One pinion a year, for the drive that turns a rover's arm about its upright axis.

Heights are from the gearmotor's mounting face.
- The motor's shaft is 8 mm in diameter and ends at 22. It has a 2 mm wide key from 9 to 21.
- The pinion meshes with a wheel of module 1 and 78 teeth, whose face runs from 7 to 19. The axes are 51 mm apart.
- A ball bearing of 15 x 24 x 5 mm, held in a bridge, sits round the motor's axis from 20 to 25. Its inner ring is 17.9 mm across. It is there to keep the tooth force off the gearbox, so please use it.

The motor can give 12 N m at its peak, in both directions. The gears run greased behind a guard, with some dust about.

Centre distance and module leave 2 × 51 - 78 = 24 teeth, on a 24 mm pitch circle. The peak of 12 N m then puts 1000 N on the teeth. Over a 12 mm face, with a form factor of 0.34, the root sees about 245 MPa. 6061 aluminium would be close to its limit, so I take 42CrMo4. The blank is turned and reamed, the keyway broached and the teeth hobbed.

Above the teeth, the pinion carries its own journal for the bearing. It is turned to 15.01 mm for a light press. Between teeth and journal lies a 1 mm step of 17.5 mm, which touches only the inner ring and keeps the teeth clear of the bearing.

The 8 mm bore and the keyway go right through, so the broach has a free way out. The key lies wholly within the pinion. Under the keyway, 2.5 mm of steel remain at the journal. The press fit in the bearing holds the pinion at its height, with no set screw.

CAD program (FreeCAD, mm):

```python
"""Slew pinion. z = 0 is the lower end of its teeth, 7 above the gearmotor's mounting face."""

import math
import FreeCAD as App
import Part
from FreeCAD import Vector

KEYWAY = {2: (1.2, 1.0), 3: (1.8, 1.4), 4: (2.5, 1.8), 5: (3.0, 2.3), 6: (3.5, 2.8)}  # DIN 6885: depth in shaft, in hub
BEARING = {6901: (12, 24, 6, 15.8), 6802: (15, 24, 5, 17.9), 6902: (15, 28, 7, 19.2), 6804: (20, 32, 7, 23.8), 6805: (25, 37, 7, 28.8), 6005: (25, 47, 12, 32)}  # bore, outside, width, inner ring
EDGE = 0.4  # lead-in on turned edges
PRESS = 0.01  # interference of a bearing in its seat
BACKLASH = 0.08  # of a module, on each wheel


def sin(angle):
    return math.sin(math.radians(angle))


def cos(angle):
    return math.cos(math.radians(angle))


def hub_keyway(bore, width, zs):
    return Part.makeBox(bore / 2 + KEYWAY[width][1], width, zs[1] - zs[0], Vector(0, -width / 2, zs[0]))


def half_section(points):
    return Part.Face(Part.makePolygon(points + points[:1]))


def stepped(start, outside, inside):
    """Half section of a turned piece from its (diameter, up to z) steps, with a lead-in on each edge."""
    sides = []
    for steps in (outside, inside):
        starts = [start] + [z for _, z in steps]
        sides.append([Vector(d / 2, 0, z) for (d, end), begin in zip(steps, starts) for z in (begin, end)])
    rim, points = sides[0] + sides[1][::-1], []
    for a, b, c in zip(rim[-1:] + rim, rim, rim[1:] + rim[:1]):
        if b.x and (b - a).cross(c - b).y < 0 and min((b - a).Length, (c - b).Length) > 3 * EDGE:
            points += [b + (a - b).normalize() * EDGE, b + (c - b).normalize() * EDGE]
        else:
            points.append(b)
    return half_section(points)


def gear_outline(module, teeth, z):
    """Involute spur teeth of 20 degrees, one of them on +x."""
    pitch = module * teeth / 2
    base, tip, root = pitch * cos(20), pitch + 1.1 * module, pitch - 1.25 * module
    low = max(base, pitch - 0.95 * module)

    def involute(a):
        return math.tan(a) - a

    def half(r):
        return math.degrees((math.pi / 2 - BACKLASH) / teeth + involute(math.radians(20)) - involute(math.acos(min(base / r, 1))))

    def at(r, angle):
        return Vector(r * cos(angle), r * sin(angle), z)

    foot, edges = half(low) + math.degrees(0.1 * module / root), []
    for k in range(teeth):
        a, b = 360 * k / teeth, 360 * (k + 1) / teeth
        edges += [
            Part.makeLine(at(root, a - foot), at(low, a - half(low))),
            Part.Arc(*(at(r, a - half(r)) for r in (low, pitch, tip))).toShape(),
            Part.makeLine(at(tip, a - half(tip)), at(tip, a + half(tip))),
            Part.Arc(*(at(r, a + half(r)) for r in (tip, pitch, low))).toShape(),
            Part.makeLine(at(low, a + half(low)), at(root, a + foot)),
            Part.makeLine(at(root, a + foot), at(root, b - foot)),
        ]
    return Part.Face(Part.Wire(edges))


def cut_teeth(turned, module, teeth, zs):
    """Takes the tooth gaps out of a turned blank."""
    tip = module * (teeth + 2) / 2
    blank = Part.makeCylinder(tip + 1, zs[1] - zs[0], Vector(0, 0, zs[0]))
    gear = gear_outline(module, teeth, zs[0]).extrude(Vector(0, 0, zs[1] - zs[0]))
    return turned.cut(blank.cut(gear))


GEARMOTOR = {42: (42, 60, 66, 28, 28, 35, 4, 12, 36, 4, 16), 38: (38, 56, 52, 22, 20, 30, 3, 12, 30, 4, 22), 32: (32, 32, 32, 16, 16, 26, 3, 8, 22, 2, 12), 26: (26, 28, 32, 12, 10, 20, 3, 6, 19, 2, 10)}
BRIDGE_BEARING = 6802
PINION_STEP = 1


def borne_pinion(teeth, face):
    """A keyed pinion for the 32 mm gearmotor, with a journal above its teeth for the bridge's bearing."""
    (journal, _, width, ring), shaft, key = BEARING[BRIDGE_BEARING], GEARMOTOR[32][7], GEARMOTOR[32][9]
    top = face + PINION_STEP + width
    section = stepped(0, [(teeth + 2, face), (ring - 0.4, face + PINION_STEP), (journal + PRESS, top)], [(shaft, top)])
    p = section.revolve(Vector(0, 0, 0), Vector(0, 0, 1), 360)
    # half a tooth round, the seam falls in a tooth gap and in the keyway
    p.rotate(Vector(0, 0, 0), Vector(0, 0, 1), 180 / teeth)
    p = cut_teeth(p, 1, teeth, (0, face))
    return p.cut(hub_keyway(shaft, key, (0, top)))


SLEW_TEETH = (78, 24)
SLEW_FACE = (675, 687)


def make_slew_pinion():
    return borne_pinion(SLEW_TEETH[1], SLEW_FACE[1] - SLEW_FACE[0])


result = make_slew_pinion()
Part.show(result)
```
